Datum: the chuck's back face, z forward; jaw 1 at 0°. Threefold features repeat every 120°.

- Closes the chuck from behind, backs up its scroll and locates the chuck on a spindle.
- Spindle: needs a 120 mm register, 16 mm deep; its spigot is 12 mm long. The flange must touch only the chuck body.
- Body: 164 mm well; a 90 mm hub ends at z = 20, with M6 threads on a 77 mm circle at 0°.
- Scroll: back face at z = 38, needing 0.05 mm behind it. Its teeth begin at 128 mm diameter and slope out to 132 mm, 4 mm further back.
- Pinion shanks: 12 mm, radial, z = 27, at 60°.
- Trim studs: 6 mm, radial, z = 7.5, at 50°; their 8.2 mm outer heads mustn't pass inwards.
- A 55 mm bar passes through.
- Oil inside, coolant outside. 600 a year.

Bolts carry the cutting load by friction, so the cover only locates and closes. Cast iron also makes a good oiled face for the slow scroll. It is sand cast, turned and milled.

The rim is 163.9 mm across, 0.05 mm clear of the well all round, and its back sits 0.5 mm inside the chuck's face so that the flange never touches it. The 16 mm register leaves a 4 mm web against the hub. Low M6 button heads fit in the 4 mm beyond the spigot's end.

A ring, 91 to 128 mm across, rises to z = 37.95 and backs the scroll. Its outer edge has a 2 mm chamfer, which keeps it about 0.9 mm from the sloping toes of the teeth. Three 14 mm slots, open to the front, pass the pinion shanks, so the cover can go on after the pinions. Radial holes of 7.2 mm clear the studs but stop their heads. The bore is 63 mm.

CAD program (build123d, mm):

```python
"""Cover."""

from math import cos, radians, sin
from build123d import *

SCREWS = {4: (0.7, 4.5, 7, 3), 5: (0.8, 5.5, 8.5, 4), 6: (1, 6.6, 10, 5), 8: (1.25, 9, 13, 6), 10: (1.5, 11, 16, 8)}
EDGE = 0.5
CHUCK_BORE_R = 31.5
HUB_OUT_R = 45
HUB_Z = 20
WELL_R = 82
RECESS_R, RECESS_Z, COVER_RIM, COVER_RING_R, COVER_BOLT_R, COVER_SLOT = 60, 16, 14, 64, 38.5, 14
COVER_EDGE = 2  # this chamfer keeps the cover's ring clear of the toes of the scroll's teeth
TRIM_AT = 50
TRIM_Z = 7.5
STUD_HOLE = 7.2
PINION_AT = 60
PINION_Z = 27
SCROLL_BACK = 38
UP, DOWN = (Align.CENTER, Align.CENTER, Align.MIN), (Align.CENTER, Align.CENTER, Align.MAX)


def polar(r, angle):
    return r * cos(radians(angle)), r * sin(radians(angle))


def radial(angle, z):
    """A frame whose Z points outward from the spindle's axis, and whose X points forward."""
    return Plane((0, 0, z), (0, 0, 1), (*polar(1, angle), 0)).location


def rod(r, z0, z1, edge=EDGE):
    return [(r - edge, z0), (r, z0 + edge), (r, z1 - edge), (r - edge, z1)]


def turned(outside, inside=None, mode=Mode.ADD):
    inside = inside or [(0, outside[0][1]), (0, outside[-1][1])]
    with BuildSketch(Plane.XZ) as section:
        Polygon(*outside, *inside[::-1], align=None)
    revolve(section.sketch, Axis.Z, mode=mode)


def hole(d, depth):
    Cylinder(d / 2, depth, align=DOWN, mode=Mode.SUBTRACT)


TRIM_LINES = [radial(TRIM_AT + 120 * k, TRIM_Z) for k in range(3)]
COVER = [(RECESS_R + EDGE, EDGE), *rod(WELL_R - 0.05, EDGE, COVER_RIM), (COVER_RING_R, COVER_RIM), *rod(COVER_RING_R, COVER_RIM, SCROLL_BACK - 0.05, COVER_EDGE)[2:]]
COVER_FRONT = [(CHUCK_BORE_R, HUB_Z), (HUB_OUT_R + EDGE, HUB_Z), (HUB_OUT_R + EDGE, SCROLL_BACK - 0.05)]
COVER_BACK = [(RECESS_R, 2 * EDGE), (RECESS_R, RECESS_Z), (CHUCK_BORE_R, RECESS_Z)]

with BuildPart() as cover:
    turned(COVER, COVER_BACK + COVER_FRONT)
    with Locations((0, 0, PINION_Z - COVER_SLOT / 2)), PolarLocations(RECESS_R, 3, PINION_AT):
        Box(40, COVER_SLOT, 20, align=UP, mode=Mode.SUBTRACT)
    with Locations((0, 0, HUB_Z)), PolarLocations(COVER_BOLT_R, 3):
        hole(SCREWS[6][1], HUB_Z)
    with Locations(TRIM_LINES), Locations((0, 0, WELL_R)):
        hole(STUD_HOLE, 30)

result = cover.part
```
